Each vacuum reserve of a glass lifter is a closed piece of steel tube. All of its connections go through one end, and this part is that end.

- Tube: 200 x 50 mm outside, 3 mm wall, corner radius 4.5 mm, long side upright. The end is welded on, airtight, without the weld standing out: a second tank lies right beside it, with the same fittings 50 mm away.
- Connections: two hose fittings G3/8 with hexagons of 20 mm; a vacuum switch G1/8 with a round body of 24 mm; a drain plug G1/4 with a hexagon of 17 mm, which should let nearly all water out.
- Every fitting must be reachable with a spanner.
- Pressure: nearly full vacuum.
- Quantity: 120 a year.

The threads decide this plate, not the vacuum. Over a 44 mm wide opening, one bar bends an 8 mm plate at only 0.75 x 0.1 x 44² / 8² = 2.3 N/mm². But 8 mm gives a G3/8 thread almost six turns without welded-on sockets, each of which would be one more seam that could leak.

The material is S355, which welds to the tube. The plate is cut by laser to 196 x 46 mm, so a 2 mm step all round takes the weld inside the tube's outline. The ports are drilled and tapped in a jig.

All four sit on the centreline, 48 and 8 mm above the middle and 40 and 86 mm below it. The gaps of 40 mm or more leave room for a spanner. The drain is the lowest; its hole ends about 5 mm above the tank's floor, so only a thin layer of water stays behind.

The part in OpenSCAD (millimetres):

```openscad
// Tank head.

$fn = 96;

// G: ISO 228 pipe threads, major diameters
G1_8 = 9.73;
G1_4 = 13.16;
G3_8 = 16.66;

CAP_LAND = 2;
TANK_H = 200;
TANK_W = 50;
TANK_Z = 122;
TANK_HEAD_T = 8;
TANK_SWITCH_Z = 170;
TANK_VALVE_Z = 130;
TANK_CHECK_Z = 82;
TANK_DRAIN_Z = 36;

eps = 0.01;

// A box centred on x and y, with its upright edges rounded by r.
module block(w, h, thickness, r) {
    linear_extrude(thickness)
        offset(r = r)
            square([w - 2 * r, h - 2 * r], center = true);
}

// Closes a tube's end, with a land for the weld.
module end_plate(w, h, thickness) {
    block(w - 2 * CAP_LAND, h - 2 * CAP_LAND, thickness, r = 3);
}

module tapped_through(y, major, thickness) {
    translate([0, y, -eps])
        cylinder(d = major, h = thickness + 2 * eps);
}

difference() {
    end_plate(TANK_W, TANK_H, TANK_HEAD_T);

    tapped_through(TANK_VALVE_Z - TANK_Z, G3_8, TANK_HEAD_T);
    tapped_through(TANK_CHECK_Z - TANK_Z, G3_8, TANK_HEAD_T);
    tapped_through(TANK_DRAIN_Z - TANK_Z, G1_4, TANK_HEAD_T);
    tapped_through(TANK_SWITCH_Z - TANK_Z, G1_8, TANK_HEAD_T);
}
```
